We need a piece that passes a wheel's clamping force from its axle to its hub on a sewer crawler. Take the axle's shoulder as datum. The shoulder is hardened steel and narrow: it reaches from the 17 mm wheel seat out to 19.2 mm diameter. The hub's flat face lies 3 mm further out. The hub is aluminium that yields at about 275 MPa, and its bore opens to 17.6 mm at the mouth. A keyway 5 mm wide cuts through that face, to 10.9 mm from the axis. An M8 screw pulls hub and axle together with 15 kN, and the wheel must not work loose. Around the gap stands the fixed nose of the axle housing, bored to 31 mm; your piece turns inside it with the axle. Sewage and grit reach this place, and it is packed with grease. Quantity: 240 a year.

Pressed straight onto the shoulder, the hub would touch on only 42 mm², and 15 kN would make 355 MPa, more than the aluminium bears. So I put a plain hard ring in the 3 mm gap. Its outside diameter is 30 mm, but 3 mm of steel does not spread the load that far: at 30° from the shoulder's edge it reaches the hub on a diameter of 22.7 mm. Less the keyway, that is about 150 mm², or 100 MPa, which the aluminium bears well. On the shoulder side the pressure is still 250 MPa, so the ring is stainless steel 420, hardened, which also stands the wet. It is turned and parted off, and after hardening both faces are ground, so that the wheel sits square.

The bore is 17.1 mm and slips over the seat. Outside, 0.5 mm stays free to the housing's nose: a narrow greased gap that keeps grit back. The outer edges have 0.3 mm chamfers.

CAD program (CadQuery, mm):

```python
"""Wheel thrust ring. Hardened: it spreads the wheel screw's 15 kN from the axle's narrow shoulder over the hub, at about 100 MPa."""

import cadquery as cq

GEAR_SEAT_D = 17
THRUST_R = 15
THRUST_T = 3

result = (
    cq.Workplane("XY")
    .circle(THRUST_R)
    .circle(GEAR_SEAT_D / 2 + 0.05)
    .extrude(THRUST_T)
    .edges("%CIRCLE")
    .edges(cq.selectors.RadiusNthSelector(-1))
    .chamfer(0.3)
)
```
